Between a gripper's air chamber and its greased wedge pocket, a moving stem has to be guided and sealed. Take the chamber roof, where the part seats, as z 0; sizes in mm.
- Stem: hardened and ground, 17.98 diameter, stroke 14.3.
- Housing: aluminium, 24 H7 bore, open from z 0 to 6.5. The part enters from below.
- Above: the wedge comes down to z 6.9.
- Below: the piston comes up to z −3.8, inside a well 28 across.
- Seal: nitrile O-ring 18 × 2, replaceable from the bore.
- Pressure: 8 bar from below.
- Side load: up to 2.9 kN when the jaws are unevenly loaded.
- Quantity: 600 a year.

Only 10.7 mm of height is free, and guide and seal must share it. A phosphor bronze bush, turned in one chucking and honed, runs well on a greased hardened stem.

It is 10 mm long: 6.5 in the housing and a 3.5 mm flange below. Pressure from below pushes the flange onto its seat. The outside is 24.04 mm, for 0.02 to 0.04 mm of press over the H7 bore's tolerance, with a tapered lead at the top.

Pressing closes the bore, so it is honed to 18.03 mm while loose. The aluminium gives too, so only about 0.6 of the press reaches the bore: 0.01 to 0.02 mm, less than the 0.03 mm allowed. Inside the housing it ends at 18.01 to 18.03, which leaves the stem 0.03 to 0.05 mm of play. The flange stands outside the housing and hardly closes, so the play there is 0.05 to 0.06 mm. Both are ordinary running fits for a greased stem. Nothing needs cutting after assembly.

The seal groove sits between two bearing lands, about 3 and 4 mm long. Evenly shared, the side load gives 2,900 / (18 × 7) = 23 MPa. But the lower land, in the flange, is the looser, so the upper one may carry it alone: 2,900 / (18 × 4) = 40 MPa, and more at its edge if the stem tips. That is below the bronze's yield but high for steady sliding, so the upper land is where to look for wear. The groove is 21.5 mm across and 2.5 mm wide, which squeezes the 2 mm cord by 12%.

The model, in build123d:

```python
"""Stem bush. Flanged bush with a bearing land on each side of the stem seal; its origin is on the flange's seat"""

from build123d import *

EDGE = 0.3  # broken edges and the mouths of holes
ROOF = 1.5  # from the chamber's roof up to the face where the housing's two halves meet
POCKET_FLOOR = 5  # from that face up to the floor of the wedge pocket
BUSH_SEAT_D = 24  # H7; it runs on up through the pocket
STEM_GROOVE_D = 21.5
STEM_GROOVE_W = 2.5
STEM_GROOVE_H = 1
BUSH_D, BUSH_L, BUSH_FLANGE_D, BUSH_FLANGE_H = BUSH_SEAT_D + 0.04, ROOF + POCKET_FLOOR, 26.5, 3.5
BUSH_LEAD, BUSH_LEAD_L = 0.3, 0.8
STEM_BORE = 18
BUSH_CLOSE_IN = 0.03  # allowance for what the press fit takes off the bore
BUSH_BORE = STEM_BORE + BUSH_CLOSE_IN  # +0.011/0; the loose bush is honed to this size

with BuildPart() as bush:
    with BuildSketch(Plane.XZ) as wall:
        Polygon((BUSH_BORE / 2, -BUSH_FLANGE_H), (BUSH_FLANGE_D / 2, -BUSH_FLANGE_H), (BUSH_FLANGE_D / 2, 0), (BUSH_D / 2, 0),
                (BUSH_D / 2, BUSH_L - BUSH_LEAD_L), (BUSH_D / 2 - BUSH_LEAD, BUSH_L), (BUSH_BORE / 2, BUSH_L), align=None)
        chamfer([v for v in wall.vertices() if v.X < STEM_GROOVE_D / 2 or v.Y < -EDGE], EDGE)
        with Locations((0, STEM_GROOVE_H)):
            Rectangle(STEM_GROOVE_D, STEM_GROOVE_W, mode=Mode.SUBTRACT)
    revolve(axis=Axis.Z)

result = bush.part
```
